A horizontal tube, 110 mm in diameter, carries cable hoses across the top of a C-arm's holder. Please design its support; there is one at each side, against the inner face of a 25 mm aluminium cheek.

Seen from the side, with the tube's axis as datum, the cheek doesn't reach the tube. Its nearest solid corner lies 85 to 125 mm in front of the axis and 16 to 92 mm below it. A casting's roof lies 92 mm below the axis and must stay clear. Screws are driven from outside, through the cheek.

Through the tube, the hoses load each support with up to 330 N, from changing directions as the arm turns over. The tube must not turn or slide. Indoors, visible. 240 a year.

The support has to reach sideways to the cheek, which a flat plate does best. It is laser-cut from 20 mm aluminium and powder coated, and both sides use the same piece.

A ring of 67 mm radius surrounds the tube and runs out into a foot that overlaps the cheek's corner. Two M8 threads there, 36 mm apart, take screws from outside. The 330 N at 109 mm makes 36 N m, or 1.0 kN on each screw.

The bore is 111 mm, 1 mm over the tube, and its centre is 0.5 mm high, so the tube lies on the bottom. An M6 set screw from the top presses it down and stops it turning and sliding; 11 mm of metal above the bore give the thread its length. The underside stays at most 75 mm below the axis, 17 mm above the casting.

CAD program (OpenSCAD, mm):

```openscad
// Saddle. The tube's axis runs along y at x = -1128, z = 312; x points to the front, z up, and the plate fills y = 0 to 20.

$fn = 240;
eps = 0.01;

CROSS_AT = [-1128, 312];
CROSS_D = 110;
SADDLE_PLAY = 1;
SADDLE_T = 20;
SADDLE_R = 67;
SADDLE_HOLES = [[-1030, 252], [-1024, 288]];
SADDLE_SCREW_D = 8;
OIL_HOLE_D = 6;

x = CROSS_AT[0];
z = CROSS_AT[1];
r = SADDLE_R;

function unit(v) = v / norm(v);

// Points on an arc, from angle a0 through the angle sweep.
function arc(centre, radius, a0, sweep) =
    let (n = ceil($fn * sweep / 360))
    [for (k = [0:n]) centre + radius * [cos(a0 + sweep * k / n), sin(a0 + sweep * k / n)]];

// The corner (x, y, radius) of a counterclockwise outline, rounded between its neighbours.
function rounded(before, corner, after) =
    let (
        p = [corner[0], corner[1]],
        u = unit([before[0], before[1]] - p),
        v = unit([after[0], after[1]] - p),
        angle = acos(u * v),
        centre = p + unit(u + v) * corner[2] / sin(angle / 2)
    )
    arc(centre, corner[2], atan2(u[0], -u[1]), 180 - angle);

// The sketch plane whose two axes are x and z.
module slab(y0, y1) {
    translate([0, y1, 0])
        rotate([90, 0, 0])
            linear_extrude(y1 - y0)
                children();
}

module profile() {
    bottom = [x, z - r];
    heel = [x + 60, z - r - 8, 20];
    toe = [-1012, z - r - 8, 6];
    front = [-1004, z - 8, 8];
    top = [x + r * cos(50), z + r * sin(50)];

    polygon(concat(
        rounded(bottom, heel, toe),
        rounded(heel, toe, front),
        rounded(toe, front, top),
        arc(CROSS_AT, r, 50, 220)
    ));
}

difference() {
    slab(0, SADDLE_T)
        difference() {
            profile();
            translate([x, z + SADDLE_PLAY / 2])
                circle(d = CROSS_D + SADDLE_PLAY);
            for (at = SADDLE_HOLES)
                translate(at)
                    circle(d = SADDLE_SCREW_D);
        }
    translate([x, SADDLE_T / 2, z])
        cylinder(d = OIL_HOLE_D, h = r + 1 + eps);
}
```
